A toy robot is switched on from below. The slide switch hangs inside its base, and its lever is too short to reach the outside. Design what the child's finger pushes.

Distances run from the switch body's lower face, downward.
- Lever: 4 mm along the travel, 3 mm across, 4 mm long. Travel: 4 mm.
- The base's wall lies from 1.4 to 2.8 mm. It has a slot 11.4 mm along the travel and 6.6 mm across.
- Below the wall is a finger recess about 14 by 9 mm; the belly's skin round it lies at about 6.5 mm at the recess's middle, but slopes along the travel: it lies at 5.5 mm 2 mm toward one end, and at 7.3 and 8.3 mm 2 and 5 mm toward the other. Along one side of the recess a skid stands 0.8 mm farther out.
- The switch comes down into the base with this piece already on its lever.
- A child must not be able to pull it off.
- 100,000 a year.

I make it a small cap of black ABS, injection moulded, that is pressed on the lever. Its body is 6.4 by 5.6 mm, which leaves 0.5 mm in the slot on every side, also at both ends of the 4 mm travel. It is 10 mm high and so stands about 3.7 mm out of the belly at the middle of the travel. It needs that height because the belly slopes: at the deep end of the travel, the edge that the finger must push back stands only 1.9 mm out of the skin and 1.1 mm out of the skid. With an 8 mm body that edge would lie 0.1 mm inside the skin and 0.9 mm inside the skid.

A press fit alone would come off in a child's hand. So two wings, 1 mm thick, spread to 9.4 mm at the upper end. The slot is 6.6 wide, so they catch 1.4 mm of wall at each side. They lie in the gap between switch and wall with about 0.2 mm to spare above and below.

The socket is 0.08 mm smaller than the lever both ways and 3.8 mm deep. Beyond it a narrower hole carries on to leave a 1.5 mm floor, since a solid end would sink as it cools. The outer rim is rounded by 0.5 mm.

CAD program (build123d, mm):

```python
"""Switch knob. Its open end is z = 0, 0.2 mm below the switch body's lower face, and z points up; x lies along the travel."""

import math
from build123d import *

THIN = 1.5  # the floor at the closed end
DRAFT = 1.0
PRESS = 0.08  # the socket is so much smaller than the lever, both ways
SWITCH_AT = (-31.4, -13.5, 31.9)  # the middle of the switch body's upper face; its z, like KNOB_Z, counts up from the floor
SWITCH_H = 8
SWITCH_LEVER = (4, 3, 4)
KNOB = (6.4, 5.6, 10)  # long, wide, high: it stands out of skin and skid at the deep end of the travel too
KNOB_Z = 13.7
KNOB_WINGS = (4.4, 9.4, 1)  # long, span, thick: they lie over the base's wall, so that the knob can't be pulled off
CUT = Mode.SUBTRACT
Z = Vector(0, 0, 1)


def slope(degrees):
    return math.tan(math.radians(degrees))


def oblong(u0, u1, v0, v1, radius=0):
    return [(u0, v0, radius), (u1, v0, radius), (u1, v1, radius), (u0, v1, radius)]


def outline(points, grow=0.0, fixed=lambda a, b: False):
    """The closed wire through the corners, its sides moved outward by grow, except those that are fixed."""
    corners = [Vector(p[0], p[1]) for p in points]
    pairs = list(zip(corners, corners[1:] + corners[:1]))
    turn = math.copysign(1, sum(a.cross(b).Z for a, b in pairs))
    sides = [((b - a).normalized(), 0 if fixed(a, b) else grow) for a, b in pairs]
    runs = []
    for k, corner in enumerate(corners):
        (a, by_a), (b, by_b) = sides[k - 1], sides[k]
        sine = a.cross(b).Z
        corner = corner + (a.cross(Z) * by_a * turn if abs(sine) < 1e-9 else (a * by_b - b * by_a) * (turn / sine))
        radius = points[k][2] if len(points[k]) > 2 else 0
        if not radius:
            runs.append([corner])
            continue
        radius, half = max(radius + math.copysign(1, sine) * turn * grow, 0.2), math.acos(a.dot(b)) / 2
        reach = radius * math.tan(half)
        runs.append([corner - a * reach, corner + (b - a).normalized() * radius * (1 / math.cos(half) - 1), corner + b * reach])
    edges = []
    for run, following in zip(runs, runs[1:] + runs[:1]):
        edges += [Edge.make_three_point_arc(*run)] if len(run) > 1 else []
        edges += [Edge.make_line(run[-1], following[0])] if (following[0] - run[-1]).length > 1e-6 else []
    return Wire(edges)


def prism(plane, points, start, end, grow=0.0, draft=0.0):
    """The outline extruded along the plane's normal; with draft it narrows from start to end."""
    first = plane.offset(start) * outline(points, grow)
    if not draft:
        return Solid.extrude(Face(first), plane.z_dir * (end - start))
    return Solid.make_loft([first, plane.offset(end) * outline(points, grow - abs(end - start) * slope(draft))], ruled=True)


def plan_prism(points, z0, z1, **more):
    return prism(Plane.XY, points, z0, z1, **more)


def block(x0, x1, y0, y1, z0, z1):
    return plan_prism(oblong(x0, x1, y0, y1), z0, z1)


(long, wide, high), (u, v, _), (wing, span, thick) = KNOB, SWITCH_LEVER, KNOB_WINGS
grip = SWITCH_AT[2] - SWITCH_H - SWITCH_LEVER[2] - KNOB_Z - high
with BuildPart() as knob:
    add(plan_prism(oblong(-long / 2, long / 2, -wide / 2, wide / 2, 0.8), 0, -high, draft=DRAFT))
    fillet(knob.edges().group_by(Axis.Z)[0], 0.5)
    add(plan_prism(oblong(-wing / 2, wing / 2, -span / 2, span / 2, 0.8), 0, -thick))
    add(block(-(u - PRESS) / 2, (u - PRESS) / 2, -(v - PRESS) / 2, (v - PRESS) / 2, grip, 0), mode=CUT)
    add(plan_prism(oblong(-u / 2 + 0.3, u / 2 - 0.3, -v / 2 + 0.3, v / 2 - 0.3), grip, -high + THIN, draft=DRAFT), mode=CUT)

result = knob.part
```
